A cable bundle, 9 mm thick, comes up through the middle of a robot's turret plate and must not let rain into the hull. A rubber ring round the cable does the sealing: 16 mm across and 8 mm high when free, in a pocket 7.1 mm deep. It only works when something presses it flush with the plate's top, and that is your part.

Round the same centre, the plate has six screw wells, each 10.5 mm wide, on a 37 mm circle. They lead toward the gearbox below, as do three 5.1 mm dowel holes between them on the same circle, and all should be kept dry as well. Three M3 threads are ready on a 43 mm circle, in the other gaps between the wells. A foot of the arm's yoke is screwed on beside them later: its nearest corner stands 26.4 mm from the centre at the plate's top, and leans in to 26.2 mm at 3 mm above it. The turret swings 130 degrees each way and the cable turns with it. We build 60 robots a year, with one of these in each.

A flat disc does both jobs. Pulled down on the plate, it shortens the rubber from 8 to 7.1 mm, or by 11%, and the ring swells against cable and pocket.

The wells reach out to 18.5 + 5.25 = 23.75 mm from the centre. A disc 52 mm across overlaps them by 2.25 mm, enough for a bead of sealant under its rim, so one piece covers the cable's seal, all six screws and the dowel holes. The M3 holes lie inside that bead, so each M3 screw gets sealant under its head too; otherwise rain would pass there to the wells. The disc's edge, 26 mm out, clears the yoke's foot by only 0.2 mm, and the screw holes let it shift by as much: push it away from the foot's place while the screws are tightened. The 12 mm hole leaves 1.5 mm round the cable and still covers most of the rubber's face.

It is laser cut from 3 mm 6061-T6, with three 3.4 mm holes for the M3 screws. At that thickness it stays flat between them under the little force that the rubber needs. Tumbling takes the sharp edge off the hole before anodising, since the cable lies close to it.

The part in build123d (millimetres):

```python
"""Gland cap."""

import math
from types import SimpleNamespace as Sizes
from build123d import *

CLEAR = {2: 2.4, 2.5: 2.9, 3: 3.4, 4: 4.5, 5: 5.5, 6: 6.6}  # ISO 273, medium
GLAND = Sizes(d=16, deep=7.1, free=8, bundle=9, way=12, cap=52, cap_t=3, pcd=43)  # the cap squeezes a rubber ring round the arm's cable
TOP = (Align.CENTER, Align.CENTER, Align.MAX)


def polar(r, angle):
    return r * math.cos(math.radians(angle)), r * math.sin(math.radians(angle))


def circle_of(pcd, count, z=0, start=0):
    return [Pos(*polar(pcd / 2, start + 360 * k / count), z) for k in range(count)]


def outline(points, plane=Plane.XY):
    """A polygon; a third number rounds that corner."""
    with BuildSketch(plane) as sketch:
        area = sum(p[0] * q[1] - q[0] * p[1] for p, q in zip(points, points[1:] + points[:1]))
        Polygon(*[p[:2] for p in (points if area > 0 else points[::-1])], align=None)
        for p in points:
            if len(p) == 3 and p[2]:
                fillet(sketch.vertices().sort_by_distance((p[0], p[1], 0))[0], p[2])
    return sketch.sketch


def section(points):
    """Half the section of a turned piece, as (diameter, z); a third number chamfers that corner."""
    corners, out = [Vector(p[0] / 2, p[1]) for p in points], []
    for k, (p, here) in enumerate(zip(points, corners)):
        near = (corners[k - 1], corners[(k + 1) % len(corners)])
        out += [here + (q - here).normalized() * p[2] for q in near] if len(p) == 3 else [here]
    return outline([(v.X, v.Y) for v in out], Plane.XZ)


def ring(bore, outside, z0, z1, edge=0):
    edges = (edge,) if edge else ()
    return section([(bore, z0), (outside, z0, *edges), (outside, z1, *edges), (bore, z1)])


def drill(places, d, depth, lead_in=0):
    """Holes that go down from each place."""
    with Locations(*places):
        Cylinder(d / 2, depth, align=TOP, mode=Mode.SUBTRACT)
        if lead_in:
            Cone(d / 2, d / 2 + lead_in, lead_in, align=TOP, mode=Mode.SUBTRACT)


with BuildPart() as cap:
    revolve(ring(GLAND.way, GLAND.cap, 0, GLAND.cap_t))
    drill(circle_of(GLAND.pcd, 3, GLAND.cap_t, 90), CLEAR[3], GLAND.cap_t)

result = cap.part
```
